One screw is the hinge of a folding saw's blade, and the owner tightens it to take up play or removes it to change the blade, with an ordinary screwdriver. Measured from the seat under its head, it passes through 5.1 mm holes in 2.5 mm of nylon cheek, a steel channel from 2.55 to 8.85 mm with the 1.2 mm blade in its middle, and the far cheek up to 11.3 mm, where an M5 lock nut 6.2 mm high is held from turning. The head has a round recess 10.4 mm across and 3.3 mm deep to the cheek's face; the blade loads the shank sideways with about 850 N, the saw lives outdoors, and 100,000 screws are needed a year.

Blade and channel should turn and bear on a smooth shank, not on thread crests. The first 10.5 mm are therefore plain: they pass the channel's end at 8.85 mm and stop short of the nut at 11.3 mm. The rest is for the M5 thread. A total of 18 mm brings the tip 0.5 mm through the nut, so its locking insert grips fully.

The 850 N act in double shear, 850/(2 x 19.6 mm²) = 22 MPa, and press on the blade with 850/(5 x 1.2) = 142 MPa. Boron steel 23MnB4, hardened to class 8.8, has ample reserve.

Cold heading and thread rolling suit the number, and zinc plating the weather. The domed head is 9 mm across, less than twice the shank, so it can be headed in two blows. At 3.3 mm high it ends flush with the cheek. It has a cross recess with a slot through it, so either kind of screwdriver fits.

The part in OpenSCAD (millimetres):

```openscad
// Pivot screw.

$fn = 96;

SCREW_D = 5;
SCREW_L = 18;
SCREW_HEAD_D = 9;
SCREW_HEAD_H = 3.3;
CROSS_SPAN = 4.6;
CROSS_ARM = 1.1;
CROSS_DEPTH = 2.2;  // the recess has straight walls
DRIVE_W = 1;
DRIVE_DEPTH = 1.8;

eps = 0.01;

module screw_section() {
    r = SCREW_D / 2;
    head_r = SCREW_HEAD_D / 2;
    dome_h = SCREW_HEAD_H - 1.6;
    dome_r = (head_r^2 + dome_h^2) / (2 * dome_h);
    dome_angle = asin(head_r / dome_r);
    steps = 24;
    polygon(concat(
        [
            [0, -SCREW_L],
            [r - 0.5, -SCREW_L],
            [r, 0.5 - SCREW_L],
            [r, 0],
            [head_r, 0]
        ],
        [
            for (i = [steps:-1:0])
                let (a = dome_angle * i / steps)
                [dome_r * sin(a), SCREW_HEAD_H - dome_r + dome_r * cos(a)]
        ]
    ));
}

module cross_recess() {
    square([CROSS_SPAN, CROSS_ARM], center = true);
    square([CROSS_ARM, CROSS_SPAN], center = true);
    rotate(45) square(2.1, center = true);
}

module screw() {
    difference() {
        rotate_extrude() screw_section();
        translate([0, 0, SCREW_HEAD_H - CROSS_DEPTH])
            linear_extrude(CROSS_DEPTH + eps) cross_recess();
        translate([0, 0, SCREW_HEAD_H])
            cube([2 * SCREW_HEAD_D, DRIVE_W, 2 * DRIVE_DEPTH], center = true);
    }
}

screw();
```
